Design the part that lies on top of a battery stack inside a tube of 89 mm bore radius. It carries two management boards and guides the battery's leads.

Datum: the centre of the first cell frame, on the centreline.
- Nine frames, 12.5 mm thick, stand 73.7 mm apart. Their flat tops are 41 mm above the tube's axis. M3 screws go down through every frame into rails, at 56 mm either side of the centreline.
- Eight terminals lie below, midway between frames, 40 mm to starboard. Each sends up three 3 mm leads through a grommet made for a 14 mm hole in 2 mm sheet.
- The boards are centred at 147 and 442 mm. Each has M3 feet at ±55 mm along and ±25 mm across, and weighs 120 g.
- A connector 30 mm across has its back at 598 mm and its axis 9 mm above the frame tops. Fingers must push its plug home from the front: allow 60 mm of width and 45 mm of way.
- Dry air, 50 a year.

This is a flat plate with many holes, so I laser-cut it from 5052 sheet. The grommets fix the thickness at 2 mm, and 0.24 kg of boards asks for no more.

It measures 602 x 124 mm and ends flush with the outer faces of the first and last frames. Its edges pass the screw rows by 6 mm. Eighteen 3.4 mm holes tie it to all nine frames.

The connector reaches 6 mm below the frame tops, so a plain rear edge would stand in the way of the plug. I cut a notch 60 mm wide, open to the rear. It keeps its full width for 45 mm ahead of the connector and ends in a half-round. Its mouth has 4 mm corners, where fingers go in.

Two more 60 mm round windows lie on the centreline, near the front and at the middle frame.

The tightest spots are beside the first window and the notch, where 3 mm of metal remains next to a 14 mm lead hole. Little load passes there.

CAD program (CadQuery, mm):

```python
"""Battery deck.

The origin is the middle of the front edge, on the underside: 6.25 mm ahead of the first frame's centre and level with the frame tops.
x runs aft, y to starboard and z up. Stations count from the vehicle's nose tip; the first frame's centre is at 896.
"""

import cadquery as cq

RAIL_Y = 56
DECK_T, DECK_W, DECK_CORNER, WAY_D = 2, 120, 4, 14
DECK_WINDOW = 60  # the last one is open to the rear, for the main plug and the fingers that push it home
BOARD_INSET = 5
BATTERY_MANAGER = ((1043, 1338), 120, 60)  # stations, length and width
BLOCKS = 8
FRAME_T = 12.5
FRAME_PITCH = 73.7
FRAME_X = 896
FRAME_XS = [FRAME_X + k * FRAME_PITCH for k in range(BLOCKS + 1)]
BLOCK_XS = [x + FRAME_PITCH / 2 for x in FRAME_XS[:-1]]
TERMINAL_Y = 40
CLEAR = {3: 3.4}


def corners(length, width):
    """Mounting holes of a unit or board."""
    return [(x * (length / 2 - BOARD_INSET), y * (width / 2 - BOARD_INSET)) for x in (-1, 1) for y in (-1, 1)]


def make_battery_deck():
    # Stations of the deck's ends
    start, end = FRAME_XS[0] - FRAME_T / 2, FRAME_XS[-1] + FRAME_T / 2

    manager_xs, length, width = BATTERY_MANAGER
    screws = [(x, y) for x in FRAME_XS for y in (-RAIL_Y, RAIL_Y)]
    screws += [(x + dx, y) for x in manager_xs for dx, y in corners(length, width)]

    # Plate with the open window; its mouth is rounded like the deck's corners
    plate = (
        cq.Workplane("XY")
        .box(end - start, DECK_W + 2 * DECK_T, DECK_T, centered=(False, True, False))
        .faces(">Z")
        .workplane(origin=(-start, 0, 0))
        .pushPoints([(BLOCK_XS[-1] + FRAME_PITCH / 2, 0)])
        .slot2D(FRAME_PITCH + DECK_WINDOW, DECK_WINDOW)
        .cutThruAll()
        .edges("|Z and (<X or >X)")
        .fillet(DECK_CORNER)
    )

    # Screw holes, ways for the terminals and round windows, placed by station
    return (
        plate.faces(">Z")
        .workplane(origin=(-start, 0, 0))
        .pushPoints(screws)
        .hole(CLEAR[3])
        .pushPoints([(x, TERMINAL_Y) for x in BLOCK_XS])
        .hole(WAY_D)
        .pushPoints([(BLOCK_XS[0], 0), (FRAME_XS[4], 0)])
        .hole(DECK_WINDOW)
    )


result = make_battery_deck()
```
